Needed: 4,000 pistons a year for a small double-acting air cylinder with a 16 mm honed bore.
- Datum: front face, on which a holder's rim bears (12.8 to 15.4 mm in diameter). A rod end 7.8 mm across bears on the rear face, 14.5 mm back. The joint clamps with about 2.5 kN.
- A 5.48 mm shank runs through it. No air may leak along the shank.
- Seals supplied: double-acting piston seal 16 x 10 x 2.4, and O-ring 5.5 x 1 for the shank.
- A split wear ring, 14 mm inside, 15.75 mm outside and 3 mm wide, must carry any side load before metal touches the bore.
- 10 bar from either side, 15 bar proof.

Moving mass counts at the end stops, so the piston is 6061-T6, turned from bar with its bore and all grooves in one chucking to keep them concentric.

It is 15.4 mm in diameter, 0.3 mm clear of the bore all round. The wear ring stands 0.175 mm above it and touches first.

The piston seal's groove is 10 mm in diameter and 2.65 mm wide. This is the piston's thinnest section: 2.5 kN on 55 mm² is 46 MPa. The rod end presses harder on the rear face, with about 137 MPa on 18 mm². The wear ring's groove, 14 mm by 3.15 mm, lies behind the seal's.

The O-ring sits in a groove inside the bore, 7.1 mm in diameter, which leaves 0.81 mm for the 1 mm cord, a 19% squeeze. I put it at 1.5 to 3 mm from the front, ahead of the seal groove at 3.5 mm, so that the two don't thin the same wall.

The model, in build123d:

```python
"""Piston. Its grooves take the seal, the wear ring and the O-ring on the shank."""

from build123d import *

BORE = 16
EDGE = 0.3  # broken edges and lead-ins
PISTON_D, PISTON_L, PISTON_BORE = 15.4, 14.5, 5.5
SEAL_GROOVE_Z, SEAL_GROOVE_D, SEAL_GROOVE_W = 3.5, 10, 2.65
WEAR_GROOVE_Z, WEAR_GROOVE_D, WEAR_GROOVE_W = 9, 14, 3.15
INNER_GROOVE_Z, INNER_GROOVE_D, INNER_GROOVE_W = 1.5, 7.1, 1.5


def half_section(*corners):
    """A face to revolve about z, from (diameter, z) corners."""
    with BuildSketch(Plane.XZ) as half:
        with BuildLine():
            Polyline(*[(d / 2, z) for d, z in corners], close=True)
        make_face()
    return half.sketch


def groove(inner_d, outer_d, z, width):
    return half_section((inner_d, z), (outer_d, z), (outer_d, z + width), (inner_d, z + width))


with BuildPart() as piston:
    revolve(groove(PISTON_BORE, PISTON_D, 0, PISTON_L), Axis.Z)
    chamfer(piston.edges().filter_by(GeomType.CIRCLE), EDGE)
    revolve(groove(SEAL_GROOVE_D, BORE, SEAL_GROOVE_Z, SEAL_GROOVE_W), Axis.Z, mode=Mode.SUBTRACT)
    revolve(groove(WEAR_GROOVE_D, BORE, WEAR_GROOVE_Z, WEAR_GROOVE_W), Axis.Z, mode=Mode.SUBTRACT)
    revolve(groove(0, INNER_GROOVE_D, INNER_GROOVE_Z, INNER_GROOVE_W), Axis.Z, mode=Mode.SUBTRACT)

result = piston.part
```
